This piece closes the upper end of a small vacuum bellows and hangs it on an upright plate.

Datum: the middle of the bellows' upper opening, z up, y toward the plate.
- The bellows is 0.1 mm film over a 36 x 14 mm section with 6 mm corners. The film reaches 3 mm up this piece.
- The plate is 3 mm thick, from y = 8 to 11. Its shoulders are at z = 3.2. Between them a tongue 16 mm wide rises another 5.3 mm.
- Air leaves through an angled connector with a 3.4 mm barb. It enters 5.3 mm deep from the side at x = -18, 5.7 mm up.

The bellows pulls down with up to 20 N at -20 kPa. The piece must be airtight and must not cut the film. 100 needed a year.

Three things meet here: film, plate and hose. Resin is printed because it comes out airtight, which layered filament may not.

The block follows the bellows' section and is 8.5 mm high. Its lowest 3 mm takes the film; less the chamfer, that is a plain bonding band of about 240 mm², so 20 N loads the glue by only 0.08 MPa. The edges are chamfered 0.3 mm to spare the film.

Above the film a 20 mm wide flange reaches over the plate. A 16.4 x 3.4 mm opening drops over the tongue, and the flange sits on the shoulders. The pull acts 8 mm off the plate's face: 160 N mm on the two 1.8 x 5.3 mm strips beside the opening is about 10 MPa at most.

The barb's bore is 3.5 mm wide and 9 mm deep. The barb is 0.1 mm loose in it, so it is potted with glue, which seals and holds it. A 2.5 mm duct drops from it to the bellows, beyond the barb's tip.

The part in FreeCAD (millimetres):

```python
"""Return top cap. Its flange sits on the shoulders of the upright plate, round the plate's tongue."""

import FreeCAD as App
import Part
from FreeCAD import Vector

PLAY = 0.1
OUTER_EDGE = 0.3
PORT_BORE = 3.5
RETURN_SIZE = (36, 14, 6)
BOND_W = 3
CROWN_H = 8.5
CROWN_PORT_Z = 5.7
CROWN_PORT_L = 9
FLANGE_RIM = 2
PLATE_T = 3
PLATE_GAP = 1
TENON_W = 16
SHOULDER_GAP = 0.2
PLATE_Y = RETURN_SIZE[1] / 2 + PLATE_GAP


def ring_outline(size):
    width, height, corner = size
    right, back = width / 2, height / 2
    x, y = right - corner, back - corner
    up = Vector(0, 0, 1)
    return Part.Face(Part.Wire([
        Part.makeCircle(corner, Vector(x, y, 0), up, 0, 90),
        Part.makeLine(Vector(x, back, 0), Vector(-x, back, 0)),
        Part.makeCircle(corner, Vector(-x, y, 0), up, 90, 180),
        Part.makeLine(Vector(-right, y, 0), Vector(-right, -y, 0)),
        Part.makeCircle(corner, Vector(-x, -y, 0), up, 180, 270),
        Part.makeLine(Vector(-x, -back, 0), Vector(x, -back, 0)),
        Part.makeCircle(corner, Vector(x, -y, 0), up, 270, 360),
        Part.makeLine(Vector(right, -y, 0), Vector(right, y, 0)),
    ]))


side, seat = -RETURN_SIZE[0] / 2, BOND_W + SHOULDER_GAP
cap = ring_outline(RETURN_SIZE).extrude(Vector(0, 0, CROWN_H))

flange_d = PLATE_Y + PLATE_T + FLANGE_RIM
flange = ring_outline((TENON_W + 2 * FLANGE_RIM, flange_d, FLANGE_RIM)).extrude(Vector(0, 0, CROWN_H - seat))
cap = cap.fuse(flange.translated(Vector(0, flange_d / 2, seat))).removeSplitter()

rims = [e for e in cap.Edges if e.CenterOfMass.z < 0.001 or e.CenterOfMass.z > CROWN_H - 0.001]
cap = cap.makeChamfer(OUTER_EDGE, rims)

slot_w, slot_d = TENON_W + 4 * PLAY, PLATE_T + 4 * PLAY
slot = Part.makeBox(slot_w, slot_d, CROWN_H, Vector(-slot_w / 2, PLATE_Y + PLATE_T / 2 - slot_d / 2, seat))
port = Part.makeCylinder(PORT_BORE / 2, CROWN_PORT_L, Vector(side, 0, CROWN_PORT_Z), Vector(1, 0, 0))
drop = Part.makeCylinder(PORT_BORE / 2 - 0.5, CROWN_PORT_Z, Vector(side + CROWN_PORT_L - PORT_BORE / 2 + 0.3, 0, 0))

result = cap.cut(slot).cut(port).cut(drop)
Part.show(result)
```
